Design the connection through which shop air at 4 to 7 bar enters both ends of a gate valve's cylinder, by two G1/8 ports that each accept a hose from above or below, the spare end being plugged. It lies against the barrel's flat side, 46 mm high, where 3 mm air holes open 22 and 41 mm from the barrel's rear end and 15 mm above its axis, each with a 5 × 1.5 mm O-ring, and where M4 threads 10.5 mm deep stand at 10 and 62 mm on the same line. Fittings and plugs have studs 5.5 mm long, the plugs stand 5.2 mm high and must end within 35 mm above the axis, and this part may reach at most 24.5 mm out from the barrel; 1,000 a year are needed, for clean indoor air and a 200 °C bake.

Two ports, each open above and below, suggest a plain bar with holes straight through. I mill it from 6061-T6 and anodise it black.

- **Thickness, 16 mm:** two studs take 2 × 5.5 = 11 mm. The 5 mm between them leaves the 3 mm feed passage open. Centred on the air holes, the top lies level with the barrel's side at 23 mm, and the plugs end at 28.2 mm.
- **Depth, 23 mm:** this stays 1.5 mm inside the limit. The port axes lie 12.5 mm from the barrel, which leaves 5.6 mm of metal outside the threads.
- **Seals:** recesses 8 mm wide and 1.15 mm deep squeeze the O-rings by 0.35/1.5 = 23%. At 7 bar they push the block off with only 2 × 50 mm² × 0.7 MPa = 70 N, so two M4 screws are enough.
- **Screws:** counterbores 5 mm deep sink the heads. The remaining 18 mm lets a 25 mm screw reach 7 mm into the barrel.

CAD program (OpenSCAD, mm):

```openscad
// Air block. y = 0 lies on the barrel, x = 0 is at the barrel's rear end,
// and z = 0 is the line of the air holes, 15 mm above the barrel's axis.

$fn = 96;
eps = 0.01;

block_l = 75.5;
block_w = 23;
block_t = 16;
ports = [22, 41];
port_out = 12.5;
g_d = 9.73;
feed_d = 3;
block_screws = [10, 62];
block_bore_h = 5;
face_seal_d = 8;
face_seal_h = 1.15;
screw_d = 4.5;
screw_head_d = 8;

// Cylinder along +y
module y_cylinder(d, h) {
    rotate([-90, 0, 0])
        cylinder(d = d, h = h);
}

difference() {
    translate([0, 0, -block_t / 2])
        cube([block_l, block_w, block_t]);

    for (x = ports) {
        // Threaded port
        translate([x, port_out, 0])
            cylinder(d = g_d, h = block_t + 2 * eps, center = true);

        // Feed to the barrel, with its face seal
        translate([x, -eps, 0]) {
            y_cylinder(feed_d, port_out + eps);
            y_cylinder(face_seal_d, face_seal_h + eps);
        }
    }

    // Screws, with their heads sunk in the outer face
    for (x = block_screws) {
        translate([x, -eps, 0])
            y_cylinder(screw_d, block_w + 2 * eps);
        translate([x, block_w - block_bore_h, 0])
            y_cylinder(screw_head_d, block_bore_h + eps);
    }
}
```
